- Locks a drone's folding arm in its spread position, by hand. The arm's root turns between two plates on a hinge pin 48 mm away.
- Depths from the upper plate's top face:
  - 0 to 3 mm: upper plate, with a slot 7.4 mm wide, open outward.
  - 3.1 to 48.9 mm: arm root. Its bore is 6.2 mm, with a 60° mouth 7.2 mm across; from 34.9 mm down it is threaded M6 × 1.
  - 49 to 52 mm: lower plate, with a 4.8 mm hole countersunk at 90° to 7 mm.
- A hand wing with a blind hole, 6 mm across and 6.8 mm deep, goes on top.
- At full thrust the lower plate pulls sideways with 500 N.
- It must catch an arm that is 3° short, free it in six turns, and stay set under engine vibration.
- Outdoors, in dust. 600 a year.

The lower end decides this pin. An arm 3° short puts the hole 48 × sin 3° = 2.5 mm off. The edge of a point 2 mm across then stands 3.51 mm from the hole's middle, and the 7 mm countersink reaches only 3.5 mm: such a point misses by 0.01 mm and can land on the plate. So the point is 1.5 mm across. That leaves 0.24 mm for tolerances, and its cone draws the arm home as the screw turns.

Above the point, a 4.5 mm tip fills the plate. The 500 N acts about 2.5 mm below the thread: 1.2 N·m on 4.5 mm is about 140 MPa, so I turn the pin from 42CrMo4 and zinc it.

The M6 thread is 16 mm long. Six turns lift the point 6 mm, to 0.7 mm above the lower plate, and the arm can swing.

A 4.6 mm groove above the thread takes a 1 mm O-ring. The bore leaves it 0.8 mm, and that squeeze keeps the screw from shaking loose.

The 13 mm collar bridges the 7.4 mm slot and clamps the plate. Over it stands a knurled end of 6.04 mm, pressed into the wing.

The part in FreeCAD (millimetres); the model lacks the M6 thread:

```python
"""Lock pin."""

import FreeCAD as App
import Part
from FreeCAD import Vector

ARM_Z = 422
PLATE_T = 3
PLATE_GAP = 46
FLOOR_Z = ARM_Z - PLATE_GAP / 2  # top of the lower plate
BELLY_Z, DECK_Z = FLOOR_Z - PLATE_T, FLOOR_Z + PLATE_GAP + PLATE_T
PIN_D = 6
LOCK_TIP_D = 4.5
LOCK_POINT_D = 1.5  # enters the countersink when the arm is 3 degrees short
LOCK_POINT_L = 2.3
COLLAR_D = 13
COLLAR_H = 7
WING_H = 8


def half_section(points):
    """The sketch of a turned piece, from (radius, z)."""
    corners = [Vector(r, 0, z) for r, z in points]
    return Part.Face(Part.makePolygon(corners + corners[:1]))


LOCK_END = BELLY_Z - DECK_Z - LOCK_POINT_L
LOCK_THREAD = (LOCK_END + 6, LOCK_END + 22)


def lock_pin_profile():
    """Origin under the collar. The tip enters the lower plate, the M6 thread runs in the arm root, its undercut holds the O-ring, the knurled end takes the wing."""
    r, tip, (low, high) = PIN_D / 2, LOCK_TIP_D / 2, LOCK_THREAD
    return [(0, LOCK_END), (LOCK_POINT_D / 2, LOCK_END), (tip, LOCK_END + LOCK_POINT_L), (tip, low - 0.3), (r, low + 0.4), (r, high), (2.3, high), (2.3, high + 2), (r, high + 2), (r, 0),
            (COLLAR_D / 2, 0), (COLLAR_D / 2, COLLAR_H - 1.5), (COLLAR_D / 2 - 1.5, COLLAR_H), (r + 0.02, COLLAR_H), (r + 0.02, COLLAR_H + WING_H - 2.3), (r - 0.3, COLLAR_H + WING_H - 2), (0, COLLAR_H + WING_H - 2)]


pin = half_section(lock_pin_profile()).revolve(Vector(0, 0, 0), Vector(0, 0, 1), 360)

result = pin
Part.show(result)
```
